A row of steel flaps hangs from a folded rail across the front of a mower deck. Two identical arms must carry this rail, so that it can be unbolted from the deck as a unit. Take the bolt's centre as the datum: an M10 bolt joins the arm face to face with an upright 8 mm deck lug that has an 11 mm hole. The rail's flat top lies 22 mm below the datum and runs from 22 to 115 mm ahead of it. The deck's cover lies 26 mm below the datum, and the rail's rear edge rests on it, which keeps the unit from turning about the bolts. Rail and flaps weigh about 12 kg, hang some 95 mm ahead of the bolt, and get 5 g knocks. Hands reach in here. We need 200 a year.

Standing on edge, a flat plate is stiff in just the direction the flaps pull, so the arm needs no fold. Each one carries half of 12 kg × 9.81 × 5, about 300 N. At a lever of 95 mm that makes at most 28 N·m, and 8 mm S235, some 36 mm high at the bolt, sees only 17 MPa beside the 11 mm hole.

The lower edge lies on the rail for 71 mm, which gives a long weld. Behind the rail it rises slightly, clear of the cover. Towards the front the arm tapers to 8 mm, where little load is left.

The arm is laser-cut. It is small enough to tumble, which takes the sharp edges off before hands meet them. It is then welded to the rail and powder-coated.

CAD program (build123d, mm):

```python
"""Rail arm, drawn from the side: x runs to the rear and y up. The bolt's centre, the brief's datum, lies at FLAP_RAIL_BOLT, not at the origin."""

import math
from functools import cache
from build123d import *

PLATE = 8
TAB_T = 4
COVER_Z = 322
FLAP_RAIL_BOLT = (-650, 348)


def contour(points, r=0):
    """A face through the corners (x, y), rounded with r or with a corner's own third number."""
    corners = []
    for before, p, after in zip([points[-1], *points], points, [*points[1:], points[0]]):
        at, radius = Vector(*p[:2]), p[2] if len(p) > 2 else r
        u, v = (Vector(*before[:2]) - at).normalized(), (Vector(*after[:2]) - at).normalized()
        half = math.radians(u.get_angle(v)) / 2
        corners.append([at + u * radius / math.tan(half), at + (u + v).normalized() * (radius / math.sin(half) - radius), at + v * radius / math.tan(half)] if radius else [at])
    edges = []
    for corner, following in zip(corners, [*corners[1:], corners[0]]):
        if len(corner) == 3:
            edges.append(Edge.make_three_point_arc(*corner))
        if (following[0] - corner[-1]).length > 1e-5:
            edges.append(Edge.make_line(corner[-1], following[0]))
    face = Face(Wire(edges))
    return face if face.normal_at().Z > 0 else -face


def outline(points, r=0, mode=Mode.ADD):
    add(contour(points, r), mode=mode)


def holes(d, *points):
    with Locations(*points):
        Circle(d / 2, mode=Mode.SUBTRACT)


@cache
def make_rail_arm():
    y, z = FLAP_RAIL_BOLT
    with BuildPart() as p:
        with BuildSketch():
            outline([(y - 95, COVER_Z + 12), (y - 95, COVER_Z + TAB_T), (y - 24, COVER_Z + TAB_T), (y + 16, COVER_Z + 8, 12), (y + 16, z + 16, 14), (y - 40, z + 16, 50)])
            holes(11, FLAP_RAIL_BOLT)
        extrude(amount=PLATE)
    return p.part


result = make_rail_arm()
```
